Design the pipe end for a sanitary clamp union. One end screws into a female 3/4-14 NPT port, sized for 26.67 mm pipe. The other carries a standard flange: 50.5 mm diameter, 2.85 mm rim, 20 degree back, and a groove of 1.6 mm radius on a 43.5 mm circle for the gasket's bead.

From the flange's face, the clamp covers the first 7.2 mm of length. The whole part may be 59 mm long. It is screwed in once, by hand and then with a strap wrench, so leave somewhere to grip.

A 19 mm cleaning pig must pass. The bore and face touch the product and need Ra 0.8 µm or finer. Pressure is 10 bar, with the metal good for 30. The clamp presses the flange with about 9 kN. Cleaning is by hot caustic, acid and 121 °C steam, never bleach. We need 40,000 a year, and cost matters.

A flange almost twice the barrel's diameter wastes bar: a 52 mm slug weighs about 870 g for a 123 g part. At 40,000 a year I start from a solid 304 forging, then drill and turn it all over. Face, rim, bevel and bore are cut in one chucking, so they run true to each other.

The bore is 21.5 mm, straight through, with no step to catch the pig or hold soil. The thread's root leaves 0.9 mm of wall at the tip: at 30 bar the hoop stress is 3 × 10.75 / 0.9 = 36 MPa. Behind the groove the flange keeps 2.3 mm at its thinnest.

The thread takes 16.3 mm: eight turns and one more that climbs out onto the barrel. With an overall length of 51 mm, about 26 mm of plain barrel is left for the strap wrench, and flats aren't needed. A 2 mm fillet joins barrel and flange, and the thread's tip is chamfered 1 mm to start in the port.

The model, in build123d:

```python
"""Ferrule."""

from math import atan2, cos, degrees, radians, tan
from build123d import *

FLANGE_D, RIM, BEVEL = 50.5, 2.85, 20
GROOVE_D, GROOVE_R = 43.5, 1.6  # gasket groove
FERRULE_L, NECK_R, BREAK = 51, 2, 0.2
BORE_D = 21.5  # straight through to the flange
PIPE_D, NPT_TIP_D, NPT_TAPER, NPT_PITCH = 26.67, 25.9, 1 / 16, 25.4 / 14
NPT_DEPTH, NPT_FLAT, NPT_ANGLE, NPT_TURNS, NPT_CHAMFER = 1.3, 0.16, 60, 8, 1
SLOPE = tan(radians(BEVEL))
TAPER_L = (PIPE_D - NPT_TIP_D) / NPT_TAPER


def corners(sketch, *points):
    return [sketch.vertices().sort_by_distance(p)[0] for p in points]


def flange_back(r):
    """The height of the flange's bevel over its face, at radius r."""
    return RIM + (FLANGE_D / 2 - r) * SLOPE


def npt_root(distance):
    """The radius of the pipe thread's root, so far from the barrel's end."""
    return (NPT_TIP_D + distance * NPT_TAPER) / 2 - NPT_DEPTH


def npt_groove():
    """The pipe thread's groove: it starts one pitch off the barrel's end, follows the taper, and climbs out in its last turn."""
    height = NPT_DEPTH + 0.1
    mouth = NPT_FLAT / 2 + height * tan(radians(NPT_ANGLE / 2))
    with BuildPart() as groove:
        with BuildLine() as path:
            for k in range(-1, NPT_TURNS + 1):
                cone = 45 if k == NPT_TURNS else degrees(atan2(NPT_TAPER, 2))
                Helix(NPT_PITCH / cos(radians(cone)), NPT_PITCH, npt_root(k * NPT_PITCH),
                      center=(0, 0, FERRULE_L - k * NPT_PITCH), direction=(0, 0, -1), cone_angle=cone)
        with BuildSketch(Plane((-npt_root(-NPT_PITCH), 0, FERRULE_L + NPT_PITCH), x_dir=(-1, 0, 0), z_dir=(0, 1, 0))):
            Polygon((0, -NPT_FLAT / 2), (height, -mouth), (height, mouth), (0, NPT_FLAT / 2), align=None)
        sweep(path=path.wire(), is_frenet=True)
    return groove.part


bore, pipe, rim, tip = BORE_D / 2, PIPE_D / 2, FLANGE_D / 2, NPT_TIP_D / 2
neck = (pipe, flange_back(pipe))
with BuildPart() as ferrule:
    with BuildSketch(Plane.XZ) as section:
        Polygon((bore, 0), (rim, 0), (rim, RIM), neck, (pipe, FERRULE_L - TAPER_L), (tip, FERRULE_L), (bore, FERRULE_L), align=None)
        fillet(corners(section, neck), NECK_R)
        chamfer(corners(section, (tip, FERRULE_L)), NPT_CHAMFER)
        chamfer(corners(section, (rim, 0), (bore, FERRULE_L)), BREAK)
        with Locations((GROOVE_D / 2, 0)):
            Circle(GROOVE_R, mode=Mode.SUBTRACT)
    revolve(axis=Axis.Z)
    add(npt_groove(), mode=Mode.SUBTRACT)

result = ferrule.part
```
